The connection box at the rear of a welding arm's base, 500 a year, needs a lid that also carries the electronics hanging inside, in a shop with dust, spatter and careless boots. Measured from the centre of the box's flat rim, which is 197 by 260 mm outside, there are six M6 threads at x = ±89.5 and y = -121, 0 and 121; a 100 by 130 mm circuit board has M3 holes at x = -63.5 and 24.5, y = -24 and 94, a battery at x = -61.5 and 22.5, y = -75, and a terminal strip at x = 54.5, y = ±50. A stop lug on the turning frame sweeps past 19 mm above the rim.

The lid has to be stiff, shut from above and low enough for the lug. I sand-cast it in A356 and face only the underside. It is 14 mm high, which leaves 5 mm under the lug. A pocket 7 mm deep takes weight out of the middle and leaves a 7 mm roof that bears a boot; the solid rim round it lies dry on the box, faced metal to metal. That keeps out spatter and meets the arm's IP40, but it doesn't stop fine dust. The shop has dust and the board hangs open inside, so the rim must get a bead of liquid flange sealant at assembly, run inside the six screws; the casting stays as it is.

The outline, 213 by 276 mm, overhangs the box by 7 to 9 mm, so drips fall clear of the joint. The six screw heads sink into 11 mm counterbores and end below the top face, out of the lug's way.

Board, battery and strip hang on eight bosses, 9 mm across, that are faced in the same cut as the rim. Their M3 threads are blind, with more than 3 mm of metal above them, so no hole opens to the outside.

The model, in CadQuery:

```python
"""Box lid, drawn in its place on the arm: the centre of the box's rim lies at x = -276.5, y = 0, z = 126."""

import math
import cadquery as cq

STOCK = 3  # on cast faces that are machined
DRAFT = math.tan(math.radians(1.5))
PITCH = {3: 0.5, 4: 0.7, 5: 0.8, 6: 1, 8: 1.25, 10: 1.5, 12: 1.5}  # coarse threads, but M12 is fine
CLEAR = {3: 3.4, 4: 4.5, 5: 5.5, 6: 6.6, 8: 9, 10: 11}


def grid(us, vs):
    return [(u, v) for u in us for v in vs]


def oblong(u0, u1, v0, v1, r, w):
    """A rounded rectangle at height w, ready to extrude."""
    outline = cq.Sketch().rect(u1 - u0, v1 - v0).vertices().fillet(r)
    return cq.Workplane("XY", origin=((u0 + u1) / 2, (v0 + v1) / 2, w)).placeSketch(outline)


def tap_drill(d):
    return round(d - PITCH[d] + 0.01, 1)


BOX_TOP = 126
LID_TOP = 140
LID_PLAN = (-384, -171, -138, 138, 5)
LID_SCREWS = grid((-366, -187), (-121, 0, 121))
BOARD_AT = (-296, 35)
BOARD_HOLES = grid((-44, 44), (-59, 59))
BOARD_SCREWS = [(BOARD_AT[0] + u, BOARD_AT[1] + v) for u, v in BOARD_HOLES]
BATTERY_AT = (-296, -75)
BATTERY_TABS = grid((-42, 42), (0,))
BATTERY_SCREWS = [(BATTERY_AT[0] + u, BATTERY_AT[1] + v) for u, v in BATTERY_TABS]
STRIP_X = -222
STRIP_PITCH = 10
STRIP_SCREWS = grid((STRIP_X,), (-5 * STRIP_PITCH, 5 * STRIP_PITCH))
BOSSES = BOARD_SCREWS + BATTERY_SCREWS + STRIP_SCREWS

# The casting: a drafted plate with a bevelled top edge, hollow below
cast_bottom = BOX_TOP - STOCK
wall = LID_TOP - 1.5 - cast_bottom
lid = (
    oblong(*LID_PLAN, cast_bottom)
    .extrude(wall, taper=math.degrees(math.atan(0.4 / wall)))
    .faces(">Z")
    .wires()
    .toPending()
    .extrude(1.5, taper=45)
)
depth = LID_TOP - 7 - cast_bottom
pocket = oblong(-355, -198, -112, 112, 10, cast_bottom).extrude(depth, taper=math.degrees(math.atan(2 / depth)))
lid = lid.cut(pocket)

# Round bosses, drafted toward the root
high = LID_TOP - 6 - cast_bottom
boss = cq.Solid.makeCone(9 / 2, 9 / 2 + DRAFT * high, high)
bosses = (
    cq.Workplane("XY", origin=(0, 0, cast_bottom))
    .pushPoints(BOSSES)
    .eachpoint(lambda loc: boss.moved(loc), True)
)
lid = lid.union(bosses)

# The machined rim face
lid = lid.cut(oblong(-398, -157, -152, 152, 19, cast_bottom).extrude(STOCK))

# Lid screws, with spot faces
lid = (
    lid.copyWorkplane(cq.Workplane("XY", origin=(0, 0, LID_TOP)))
    .pushPoints(LID_SCREWS)
    .cboreHole(CLEAR[6], 11, 6.5)
)

# Tapped holes in the bosses
drill = tap_drill(3)
drill_end = 8.5 + 2 * PITCH[3]
tap = (
    cq.Workplane("XZ")
    .polyline([(0, 0), (3 / 2, 0), (3 / 2, 8.5), (drill / 2, 8.5), (drill / 2, drill_end), (0, drill_end + 0.3 * drill)])
    .close()
    .revolve(360, (0, 0, 0), (0, 1, 0))
    .val()
)
taps = (
    cq.Workplane("XY", origin=(0, 0, BOX_TOP))
    .pushPoints(BOSSES)
    .eachpoint(lambda loc: tap.moved(loc), True)
)

result = lid.cut(taps)
```
